- Right side of a shallow table drawer that holds 2 kg and can be taken right out.
- Datum: the lower outside edge.
- Front and back stand 308 mm apart. Both have dovetail sockets 14 mm long, 12 wide and 10 deep at the tip, sloping 8 degrees: in the front 10, 29.5 and 49 mm up, in the back 26 and 46.
- The bottom is a 6 mm sheet, 7 mm up, whose edge lies 5.5 mm in from the outside face. It slides in from behind.
- The drawer runs in an opening 60 mm high, between guides 0.8 mm from each side, and should have 0.8 mm above.
- The pull must stay below 25 N, through seasons of 35 to 65% humidity.
- 120 a year.

A side that swells in height jams the drawer, so the cut of the wood matters more than its strength. This is pine, quarter-sawn: at 59.2 mm high it grows by an estimated 0.4 mm in a season, half of the room above. Waxed, it slides easily.

It is 10 mm thick. The groove for the bottom takes half of that, 5 mm, and is 6.5 mm high so that the sheet slides in freely. The groove runs out at the rear.

The tails are routed on the ends with round backs, to suit routed sockets, and are 0.2 mm smaller for glue. They widen toward their tips, so a pull on the front can't draw the joint apart.

The rear corner is bevelled 1.5 mm at 30 degrees. When the drawer is put back, it slips past the guide's end without catching.

The part in CadQuery (millimetres):

```python
"""Right drawer side."""

from math import radians, tan
import cadquery as cq

OPENING_H = 60
FIT = 0.2
TAIL_L, TAIL_R, TAIL_SLOPE = 14, 5, 8  # routed dovetails with round backs
DRAWER_TAIL = (12, 10)
DRAWER_GAP = 0.8
DRAWER_H = OPENING_H - DRAWER_GAP
SIDE_T = DRAWER_TAIL[1]
INSIDE_L = 308  # the shut drawer ends on its guides, short of the rear posts
LEAD_IN, LEAD_IN_ANGLE = 1.5, 30  # at the drawer's rear corners
BOTTOM_Z = 7
GROOVE_W = 6.5
GROOVE_DEPTH = 5
FRONT_TAILS, BACK_TAILS = (10, 29.5, 49), (26, 46)
ON_FLOOR = (True, True, False)


def facing(origin, way, across=(0, 0, 1)):
    """A place whose z points one way and whose x lies across."""
    return cq.Plane(origin=origin, xDir=across, normal=way).location


def dovetail(width, thickness, play=FIT):
    """A tail standing on its shoulder: flat at x = 0, its round back toward +x."""
    profile = (
        cq.Sketch()
        .rect(2 * thickness - play, width - play)
        .vertices()
        .fillet(TAIL_R - play / 2)
    )
    half = cq.Workplane("XY").box(thickness, width, TAIL_L, centered=(False, True, False))
    return (
        cq.Workplane("XY", origin=(0, 0, TAIL_L))
        .placeSketch(profile)
        .extrude(-TAIL_L, taper=TAIL_SLOPE)
        .intersect(half)
    )


def lead_in(side, x, y):
    """What is bevelled off the drawer's rear corner at x, y, so that it can't catch on a guide."""
    corners = [(x, y), (x - side * LEAD_IN, y), (x, y - LEAD_IN / tan(radians(LEAD_IN_ANGLE)))]
    return cq.Workplane("XY").polyline(corners).close().extrude(DRAWER_H)


side = 1

part = cq.Workplane("XY", origin=(-side * SIDE_T / 2, 0, 0)).box(
    SIDE_T, INSIDE_L, DRAWER_H, centered=ON_FLOOR
)

tail = dovetail(*DRAWER_TAIL).val()
for end, heights in ((-1, FRONT_TAILS), (1, BACK_TAILS)):
    for z in heights:
        place = facing((0, end * INSIDE_L / 2, z), (0, end, 0), (-side, 0, 0))
        part = part.union(cq.Workplane(obj=tail.moved(place)))

groove = cq.Workplane("XY", origin=(-side * SIDE_T, 0, BOTTOM_Z)).box(
    2 * GROOVE_DEPTH, INSIDE_L + 2 * TAIL_L, GROOVE_W, centered=ON_FLOOR
)

result = part.cut(groove).cut(lead_in(side, 0, INSIDE_L / 2 + TAIL_L))
```
